Rear housing of a hydraulic wheel motor, 3,000 a year, used outdoors. It links two hoses to a turning disc valve. Depths run back from its front joint.
- Joint: 76 × 2 mm O-ring; four 3/8 in bolts at 45° on a 93 mm circle, 26 kN each, heads at 58 mm. Leakage oil enters 35.5 mm below the axis.
- Valve: 61.9 mm across, to 22 mm deep; one port feeds its rim, the other its rear middle.
- Sliding balance ring behind it: 60 mm head, with two flats 53 mm apart parallel to the pins' line, to 26 mm, 47.94 mm to 33.5 mm, 32.94 mm to 40 mm. Two 3 mm pins on a 57 mm circle stop it turning; two 4 mm springs, 10.5 mm long, push it.
- Hoses: two SAE J1926 7/8-14 ports on top, one 7/16-20 leakage port.
- Two 5 mm ball valves pass leakage to the port at lower pressure.
- Pressure: 300 bar; leakage 140 bar.
- Room: passes a 127 mm hole without fittings; 95 mm long.

Two ports, a stepped bore and two check valves must share a body that passes a 127 mm hole. I cast it in sand, in GJS-600, and drill the deep passages straight, so the mould needs no cores for them.

The bore steps down from the front: 62 mm for the valve, then 48 and 33 mm for the balance ring. The ports sit 27.5 mm apart along the axis, so one passage drops into the 62 mm chamber and the other into the 33 mm bore. A 28 mm sideways offset puts their centres 39 mm apart for the fittings.

Leakage drillings stand 3 mm outside the chamber. That wall sees an estimated 260 MPa at 300 bar, to be tested, hence ductile iron.

With 300 bar round the valve, oil pushes the joint apart with 30 × 1,209 + 14 × 1,810 = 62 kN. Leakage oil on the joint face, from the chamber out to the O-ring groove's 81.2 mm outer edge, adds 14 × 2,159 = 30 kN. That makes 92 kN, against 104 kN from the bolts. This holds only while the flat joint keeps full pressure from the O-ring, so it needs a pressure test. If 300 bar seeps out to the groove's outer edge, the load is 30 × 3,368 + 14 × 1,810 = 126 kN and the joint opens. So 26 kN a bolt is too little: they must be grade 8 and tightened to 35 kN each, 140 kN in all.

The outline passes a 126.5 mm circle. Castings vary more than the 0.25 mm a side left, so each gets a ring gauge.

CAD program (CadQuery, mm):

```python
"""Valve housing."""

import cadquery as cq
from math import atan2, cos, radians, sin, sqrt, tan

BARREL, BARREL_ARC = 94, 125
TIE_PCD, TIE_HOLE = 93, 10
ORING_ID = 76
GROOVE_W = 2.6
GROOVE_DEPTH = 1.5
DRAIN_D, DRAIN_R = 3, 35.5  # case drain drilling
PIN_PCD = 57
PIN_D = 3
DRAFT = 1
BODY_L, BODY_CORNER, BODY_ROUND = 43, 16, 14
BOSS_L, BOSS_TOP_D, BOSS_BOTTOM_D, SPOT_D = 58, 18, 20, 25
PAD_Y, PAD_W, PAD_LEAN, PAD_FOOT, PAD_L = 57.5, 81, 6, -13, 70  # pad, bosses and keel pass through a 127 mm hole
PAD_PLAN = [(-45, 0, 0), (45, 0, 0), (44, -24, 3), (36, -33, 6), (34, -PAD_L, 18), (-29, -PAD_L, 12), (-31, -34, 4), (-44, -27, 2)]
KEEL_Y, KEEL_FLAT, KEEL_SHOULDER, KEEL_L, KEEL_NOSE, SPINE_W, BLEND = -53, 22, -41, 62, 10, 59, 6
CHAMBER_D, CHAMBER_DEPTH = 62, 27
BIG_D, BIG_DEPTH, SMALL_D, SMALL_DEPTH = 48, 34, 33, 54  # the two diameters set the valve's closing force
PORT_A, PORT_B, PASSAGE_D = (14, -45.5), (-14, -18), 12
PORT = dict(d=22.225, pitch=25.4 / 14, core=20.4, seat=23.95, angle=15, seat_depth=2.5, tap=16.7, drill=20)  # SAE J1926-1 7/8-14 UNF
PLUG = dict(d=11.11, pitch=25.4 / 20, core=9.9, seat=12.45, angle=12, seat_depth=2.4, tap=11.5, drill=14)  # SAE J1926-1 7/16-20 UNF
DRAIN_PORT_Z, DRAIN_FLOOR_Y, PLUG_SPOT_D = -28, -50.5, 21
CHECK_ANGLE = 17
CHECK_D = 7
CHECK_SEAT_Z = -34
CHECK_FACE_Z = -60
CROSS_D, SLANT_R, SLANT_ANGLE, SLANT_L = 4, 27.5, 20, 19  # drillings to the check valves
GALLERY_W = 3.4
PIN_SEAT, PIN_DEPTH, SPRING_HOLE, SPRING_DEPTH = PIN_D - 0.02, 6, 4.2, 10
WALL = 3  # the least iron between a drilling and a bore at another pressure
SPRING_PCD = SMALL_D + 2 * WALL + SPRING_HOLE


def polar(r, angle):
    return r * cos(radians(angle)), r * sin(radians(angle))


def circle_of(pcd, count, start):
    return [polar(pcd / 2, start + k * 360 / count) for k in range(count)]


TIES = circle_of(TIE_PCD, 4, 45)
PIN_ANGLE = -CHECK_ANGLE  # so that a flat of the ring uncovers the drilling to port B's check valve
PINS, SPRINGS = circle_of(PIN_PCD, 2, PIN_ANGLE), circle_of(SPRING_PCD, 2, 90)
CHECKS = [polar(DRAIN_R, -90 + side * CHECK_ANGLE) for side in (1, -1)]
DRAIN = (0, -DRAIN_R)
POINT = tan(radians(31))  # depth of a drill's point to its radius
VALVE_BORE = [(CHAMBER_D / 2 + 0.5, 0), (CHAMBER_D / 2, -0.5), (CHAMBER_D / 2, -CHAMBER_DEPTH), (BIG_D / 2 + 0.5, -CHAMBER_DEPTH), (BIG_D / 2, -CHAMBER_DEPTH - 1),
              (BIG_D / 2, -BIG_DEPTH), (SMALL_D / 2 + 0.5, -BIG_DEPTH), (SMALL_D / 2, -BIG_DEPTH - 1), (SMALL_D / 2, -SMALL_DEPTH)]


def turned(points):
    """A half section in XZ, revolved about Z."""
    return cq.Workplane("XZ").polyline(points).close().revolve(360, (0, 0, 0), (0, 1, 0))


def to_axis(points):
    return turned([(0, points[0][1]), *points, (0, points[-1][1])])


def band(inner_d, outer_d, z0, z1):
    return turned([(inner_d / 2, z0), (outer_d / 2, z0), (outer_d / 2, z1), (inner_d / 2, z1)])


def drilled(d, depth):
    """A drilled hole from z = 0 down, with its point."""
    return turned([(0, 0), (d / 2, 0), (d / 2, -depth), (0, -depth - d / 2 * POINT)])


def oring_port(size):
    """SAE J1926 port from z = 0 down: seal cone, 45 degree lead, thread and core hole."""
    cone, r = size["seat"] / 2 - size["seat_depth"] * tan(radians(size["angle"])), size["d"] / 2
    return to_axis([(size["seat"] / 2, 0), (cone, -size["seat_depth"]), (r, r - cone - size["seat_depth"]), (r, -size["tap"]),
                    (size["core"] / 2, -size["tap"]), (size["core"] / 2, -size["drill"])])


def barrel(corner):
    """The body's outline at the joint: a square with bowed sides."""
    side = BARREL / 2
    back = BARREL_ARC - side  # each side's arc is centred this far behind the axis
    c = (sqrt(2 * (BARREL_ARC - corner) ** 2 - back**2) - back) / 2  # corner centre, in x and y
    lean = atan2(c, c + back)
    u, v = BARREL_ARC * cos(lean) - back, BARREL_ARC * sin(lean)  # where side and corner meet
    m = c + corner / sqrt(2)
    return (
        cq.Workplane("XY")
        .moveTo(u, -v)
        .threePointArc((side, 0), (u, v))
        .threePointArc((m, m), (v, u))
        .threePointArc((0, side), (-v, u))
        .threePointArc((-m, m), (-u, v))
        .threePointArc((-side, 0), (-u, -v))
        .threePointArc((-m, -m), (-v, -u))
        .threePointArc((0, -side), (v, -u))
        .threePointArc((m, -m), (u, -v))
        .close()
        .val()
    )


def plain_disc(d, height):
    return cq.Workplane("XY").circle(d / 2).extrude(height)


def rounded(corners):
    """A polygon from (x, y, corner radius)."""
    points = [c[:2] for c in corners]
    outline = cq.Sketch().polygon([*points, points[0]])
    for x, y, r in corners:
        if r:
            outline = outline.reset().vertices(cq.selectors.NearestToPointSelector((x, y, 0))).fillet(r)
    return outline.reset()


def drafted(outline, length):
    """An outline carried from z = 0 down, narrowing by the draft."""
    foot = outline.offset2D(-length * tan(radians(DRAFT)), "intersection")[0]
    return cq.Workplane(obj=cq.Solid.makeLoft([outline, foot.moved(cq.Location((0, 0, -length)))], True))


def valve_casting(stock=0):
    """The valve housing as cast; stock lies on the port pad."""
    pad = cq.Workplane("XZ").placeSketch(rounded(PAD_PLAN)).extrude(BARREL, both=True)
    pad = pad.intersect(
        cq.Workplane("YZ")
        .polyline([(PAD_FOOT - 4, 1), (PAD_Y + 1.5 * stock, 1), (PAD_Y + 0.8 * stock, -PAD_L - 1), (PAD_FOOT, -PAD_L - 1)])
        .close()
        .extrude(BARREL, both=True)
    )
    # its cheeks lean out to meet the body
    lean = BARREL * tan(radians(PAD_LEAN))
    wide, narrow = PAD_W / 2 + lean, PAD_W / 2 - lean
    cheeks = cq.Wire.makePolygon(
        [(-wide, PAD_Y - BARREL, 0), (wide, PAD_Y - BARREL, 0), (narrow, PAD_Y + BARREL, 0), (-narrow, PAD_Y + BARREL, 0)], close=True
    )
    pad = pad.intersect(drafted(cheeks, 2 * PAD_L))

    # the four bolt bosses, blended into the middle and the keel
    keel = [(KEEL_FLAT / 2, KEEL_Y), (SPINE_W / 2, KEEL_SHOULDER), (SPINE_W / 2, PAD_Y - 5)]
    outline = (
        cq.Sketch()
        .polygon([*keel, *[(-x, y) for x, y in keel[::-1]], keel[0]])
        .push(TIES[:2])
        .circle(BOSS_TOP_D / 2)
        .reset()
        .push(TIES[2:])
        .circle(BOSS_BOTTOM_D / 2)
        .reset()
        .clean()
        .wires()
        .val()
    )
    for amount in (BLEND, -BLEND - 3, 3):
        outline = outline.offset2D(amount)[0]
    nose = (
        cq.Workplane("YZ")
        .polyline([(KEEL_Y - KEEL_NOSE, 2 * KEEL_NOSE - KEEL_L), (KEEL_Y - KEEL_NOSE, -KEEL_L - KEEL_NOSE), (KEEL_Y + 2 * KEEL_NOSE, -KEEL_L - KEEL_NOSE)])
        .close()
        .extrude(BARREL, both=True)
    )
    spine = drafted(outline, KEEL_L).cut(nose)

    body = drafted(barrel(BODY_CORNER), BODY_L).faces("<Z").edges().fillet(BODY_ROUND)
    return body.union(pad).union(spine)


def at(x, y, z):
    return cq.Location((x, y, z))


def turn(axis, angle):
    return cq.Location((0, 0, 0), axis, angle)


SLANT = turn((0, 0, 1), -90 - CHECK_ANGLE) * at(SLANT_R, 0, -CHAMBER_DEPTH) * turn((0, 1, 0), -SLANT_ANGLE)
CROSS_Y = -3  # where port A's passage ends and the drilling to its check valve starts
TOP, BOTTOM, REAR = turn((1, 0, 0), -90), turn((1, 0, 0), 90), turn((1, 0, 0), 180)
CROSS = at(CHECKS[0][0], CROSS_Y, PORT_A[1]) * TOP

# leads case oil to both check valves
inner, outer = DRAIN_R - GALLERY_W / 2, DRAIN_R + GALLERY_W / 2
start, end = -90 - CHECK_ANGLE, -90 + CHECK_ANGLE
gallery = (
    cq.Workplane("XY")
    .moveTo(*polar(inner, start))
    .threePointArc(polar(inner, -90), polar(inner, end))
    .tangentArcPoint(polar(outer, end), relative=False)
    .threePointArc(polar(outer, -90), polar(outer, start))
    .tangentArcPoint(polar(inner, start), relative=False)
    .close()
    .extrude(-DRAIN_D)
)

housing = (
    valve_casting()
    .cut(to_axis(VALVE_BORE))
    .cut(band(ORING_ID, ORING_ID + 2 * GROOVE_W, -GROOVE_DEPTH, 0))
    .cut(gallery)
    .cut(cq.Workplane("XY").pushPoints(TIES).circle(TIE_HOLE / 2).extrude(-2 * PAD_L))
)

for places, cutter in [
    ([at(x, PAD_Y, z) * TOP for x, z in (PORT_A, PORT_B)], oring_port(PORT)),
    ([at(PORT_A[0], PAD_Y, PORT_A[1]) * TOP], drilled(PASSAGE_D, PAD_Y - CROSS_Y)),
    ([at(PORT_B[0], PAD_Y, PORT_B[1]) * TOP], drilled(PASSAGE_D, PAD_Y - CHAMBER_D / 4)),
    ([CROSS], drilled(CROSS_D, CROSS_Y - CHECKS[0][1])),
    ([SLANT * at(0, 0, 2)], drilled(DRAIN_D, SLANT_L + 2)),
    ([at(x, y, -BOSS_L) * REAR for x, y in TIES], plain_disc(SPOT_D, PAD_L)),
    ([at(x, y, CHECK_FACE_Z) * REAR for x, y in CHECKS], plain_disc(PLUG_SPOT_D, PAD_L)),
    ([at(x, y, CHECK_FACE_Z) * REAR for x, y in CHECKS], oring_port(PLUG)),
    ([at(x, y, CHECK_FACE_Z) * REAR for x, y in CHECKS], drilled(CHECK_D, CHECK_SEAT_Z - CHECK_FACE_Z)),
    ([at(x, y, 0) for x, y in CHECKS], drilled(DRAIN_D, -CHECK_SEAT_Z)),
    ([at(*DRAIN, 0)], drilled(DRAIN_D, 2 - DRAIN_PORT_Z)),
    ([at(0, DRAIN_FLOOR_Y, DRAIN_PORT_Z) * BOTTOM], plain_disc(PLUG_SPOT_D, PAD_L)),
    ([at(0, DRAIN_FLOOR_Y, DRAIN_PORT_Z) * BOTTOM], oring_port(PLUG)),
    ([at(0, DRAIN_FLOOR_Y, DRAIN_PORT_Z) * BOTTOM], drilled(CROSS_D, -DRAIN_FLOOR_Y - DRAIN_R)),
    ([at(x, y, -CHAMBER_DEPTH) for x, y in PINS], drilled(PIN_SEAT, PIN_DEPTH + 0.5)),
    ([at(x, y, -BIG_DEPTH - SPRING_DEPTH) for x, y in SPRINGS], plain_disc(SPRING_HOLE, SPRING_DEPTH)),
]:
    for place in places:
        housing = housing.cut(cq.Workplane(obj=cutter.val().moved(place)))

result = housing
```
